Rotor shaft of a servo motor, 3,000 a year. Stations in mm from the motor's mounting face, positive into the motor.

- Output, −28 to 0: 19 k6, key 6 × 6 × 22, M6 centre thread.
- Seal sleeve, bore 24.98, 0 to 14; ball bearing, bore 25, 14 to 29, needing a stop behind it.
- Brake hub, bore 30, 44 to 62, key 8 × 7 × 14: stopped at 62, clipped at 44.
- Rotor core, bore 36 (−0.045/+0.025), 70 to 166, key 10 × 8 × 80: stopped at 70.
- Ball bearing, bore 20, 172.5 to 186.5, clipped behind.
- Resolver rotor, bore 12.7, 192 to 212, clamped by an M12 × 1 nut 6 high. A cover leaves room to 221.
- Brake and front parts go on from the front, the rest from the rear.
- 32 N m peak, 12 N m from the brake, 900 N across at −14, up to 4,000 rpm.

Everything threads on from one end or the other, so the diameters fall both ways from one collar. It is 42 mm across, from 62 to 70, and stops the brake hub on one face and the core on the other. C45 bar is turned from both ends, the keyways are milled and the seats ground in one setting, so that they run true to each other. For that the shaft is held between centres. With one in the output end alone the seats would need two settings, so the end at 219 has one too, of 60° and 5.3 mm across its mouth. No wheel can leave a sharp corner, and on its radius hub, core and resolver rotor would stop short of their shoulders at 62, 70 and 192: each of the three seats has a relief there, 1.5 mm wide and 0.3 mm deep. At 2 mm wide, the one at 62 would reach the brake's keyway, which ends at 60.

The output end is weakest. The largest circle left beside its keyway is 15.5 mm, which gives 16 × 32 / (π × 0.0155³) = 44 MPa at peak torque. The side load bends the front bearing seat by 900 × 0.0355 = 32 N m, or 21 MPa on 25 mm. Both are low for C45.

Bearing seats are drawn 0.01 mm over size, the brake's seat 0.04 and the core's 0.05, so hub and core cannot rock on their keys. Keyways are 0.02 mm narrower than the keys. Grooves at 44 and 186.5 take the circlips. The shaft ends at 219.

The model, in FreeCAD:

```python
"""Shaft."""

import math

import FreeCAD as App
import Part
from FreeCAD import Vector

TAP_DRILL = {2.5: 2.05, 3: 2.5, 4: 3.3, 5: 4.2, 6: 5, 12: 10.5}
PITCH = {2.5: 0.45, 3: 0.5, 4: 0.7, 5: 0.8, 6: 1, 12: 1.5}
KEY_FIT = 0.02  # each keyway is this much narrower than its key, P9
FRONT_BEARING, FRONT_BEARING_Z = (25, 52, 15, 33.6), 14
REAR_BEARING, REAR_BEARING_Z = (20, 47, 14, 28.6), 172.5
CAP_Z = FRONT_BEARING_Z + FRONT_BEARING[2]
WAVE_Z = REAR_BEARING_Z + REAR_BEARING[2]
END_D = 19
END_L = 28
END_KEY, END_KEY_Z = (6, 6, 22, 3.5), -14  # width, height, length, depth in the shaft
BRAKE_KEY, BRAKE_KEY_Z, CORE_KEY = (8, 7, 14, 4), 53, (10, 8, 80, 5)
BRAKE_SEAT_D, COLLAR_D, CORE_SEAT_D, SHOULDER_D = 30, 42, 36, 26
TAIL_D, TAIL_THREAD, TAIL_Z = 12.7, 12, 219
FRONT_CLIP, REAR_CLIP = (28.6, 1.5, 36), (19, 1.2, 25)  # DIN 471 groove, thickness, outside
CENTRE_THREAD, CENTRE_DEPTH, CENTRE_MOUTH = 6, 16, 9.6
TAIL_PILOT_D, TAIL_PILOT_L, TAIL_MOUTH = 2.5, 5, 5.3  # the rear end's centre, for grinding
RELIEF_W, RELIEF_DEPTH = 1.5, 0.3  # where the grinding wheel runs out at a shoulder; clear of the brake's keyway
SEAT_FIT, HUB_FIT, CORE_FIT = 0.01, 0.04, 0.05  # over size: the k seats, the s6 seat of the brake's hub, and the seat of the rotor's core
BRAKE_HUB_Z = 44
COLLAR_Z = 62
STACK_Z = 70
STACK_L = 96
STACK_MID_Z, STACK_END_Z = STACK_Z + STACK_L / 2, STACK_Z + STACK_L
RESOLVER_Z = 192
NUT_Z = 212


def slope(angle):
    return math.tan(math.radians(angle))


def half_section(corners):
    """What a revolve about Z starts from: corners as (radius, z)."""
    points = [Vector(x, 0, z) for x, z in corners]
    return Part.Face(Part.makePolygon(points + [points[0]]))


def blind(d, depth):
    """A drilled hole from z = 0 down, with its point."""
    return [(0, 0), (d / 2, 0), (d / 2, -depth), (0, -depth - d / 2 * slope(20))]


def tapped(size, length):
    """A blind tapped hole from z = 0 down, drilled three pitches deeper than its thread."""
    return [(0, 0), (size / 2, 0), (size / 2, -length), (TAP_DRILL[size] / 2, -length), *blind(TAP_DRILL[size], length + 3 * PITCH[size])[2:]]


def drilling(corners):
    return half_section(corners).revolve(Vector(0, 0, 0), Vector(0, 0, 1), 360)


def stepped(steps, lead=0.5):
    """Corners of a stepped shaft from (diameter, start, end), with a chamfer on each outer edge."""
    corners = []
    for k, (d, start, end) in enumerate(steps):
        before, after = steps[k - 1][0] if k else 0, steps[k + 1][0] if k + 1 < len(steps) else 0
        up, down = (min(lead, (d - other) / 2) for other in (before, after))
        corners += [(d / 2 - up, start), (d / 2, start + up)] if up > 0 else [(d / 2, start)]
        corners += [(d / 2, end - down), (d / 2 - down, end)] if down > 0 else [(d / 2, end)]
    return [corner for k, corner in enumerate(corners) if not k or math.dist(corner, corners[k - 1]) > 1e-6]


SHAFT_STEPS = [(END_D + SEAT_FIT, -END_L, 0), (FRONT_BEARING[0] + SEAT_FIT, 0, CAP_Z), (BRAKE_SEAT_D + HUB_FIT, CAP_Z, COLLAR_Z), (COLLAR_D, COLLAR_Z, STACK_Z),
               (CORE_SEAT_D + CORE_FIT, STACK_Z, STACK_END_Z + 1), (SHOULDER_D, STACK_END_Z + 1, REAR_BEARING_Z), (REAR_BEARING[0] + SEAT_FIT, REAR_BEARING_Z, RESOLVER_Z),
               (TAIL_D - 0.02, RESOLVER_Z, NUT_Z - 3), (TAIL_THREAD, NUT_Z - 3, TAIL_Z)]
SHAFT_GROOVES = [(FRONT_CLIP[0], BRAKE_HUB_Z - FRONT_CLIP[1] - 0.1, BRAKE_HUB_Z), (REAR_CLIP[0], WAVE_Z, WAVE_Z + REAR_CLIP[1] + 0.1), (TAIL_THREAD - 1.6, NUT_Z - 3, NUT_Z - 0.5),
                 *[(d - 2 * RELIEF_DEPTH, start, start + RELIEF_W) for d, start in ((BRAKE_SEAT_D, COLLAR_Z - RELIEF_W), (CORE_SEAT_D, STACK_Z), (TAIL_D, RESOLVER_Z))]]
KEYWAYS = [(END_KEY, END_KEY_Z, END_D), (BRAKE_KEY, BRAKE_KEY_Z, BRAKE_SEAT_D), (CORE_KEY, STACK_MID_Z, CORE_SEAT_D)]


def key_place(key, z, diameter):
    """The floor of a keyway, which looks along +X."""
    x = diameter / 2 - key[3]
    r = (key[0] - KEY_FIT) / 2
    low, high = z - key[2] / 2 + r, z + key[2] / 2 - r
    a, b, c, d = Vector(x, -r, low), Vector(x, r, low), Vector(x, r, high), Vector(x, -r, high)
    edges = [
        Part.Arc(a, Vector(x, 0, low - r), b).toShape(),
        Part.LineSegment(b, c).toShape(),
        Part.Arc(c, Vector(x, 0, high + r), d).toShape(),
        Part.LineSegment(d, a).toShape(),
    ]
    return Part.Face(Part.Wire(edges))


shaft = half_section([(0, -END_L), *stepped(SHAFT_STEPS), (0, TAIL_Z)]).revolve(Vector(0, 0, 0), Vector(0, 0, 1), 360)
for d, start, end in SHAFT_GROOVES:
    groove = half_section([(d / 2, start), (d, start), (d, end), (d / 2, end)])
    shaft = shaft.cut(groove.revolve(Vector(0, 0, 0), Vector(0, 0, 1), 360))
shaft = shaft.removeSplitter()
for key, z, diameter in KEYWAYS:
    shaft = shaft.cut(key_place(key, z, diameter).extrude(Vector(key[1], 0, 0)))

front_end = App.Placement(Vector(0, 0, -END_L), App.Rotation(Vector(1, 0, 0), 180)).toMatrix()
shaft = shaft.cut(drilling(tapped(CENTRE_THREAD, CENTRE_DEPTH)).transformed(front_end))
shaft = shaft.cut(drilling([(0, 0), (CENTRE_MOUTH / 2, 0), (0, -CENTRE_MOUTH / 2 / slope(30))]).transformed(front_end))

rear_end = Vector(0, 0, TAIL_Z)
shaft = shaft.cut(drilling(blind(TAIL_PILOT_D, TAIL_PILOT_L)).translated(rear_end))
shaft = shaft.cut(drilling([(0, 0), (TAIL_MOUTH / 2, 0), (0, -TAIL_MOUTH / 2 / slope(30))]).translated(rear_end))

result = shaft.removeSplitter()
Part.show(result)
```
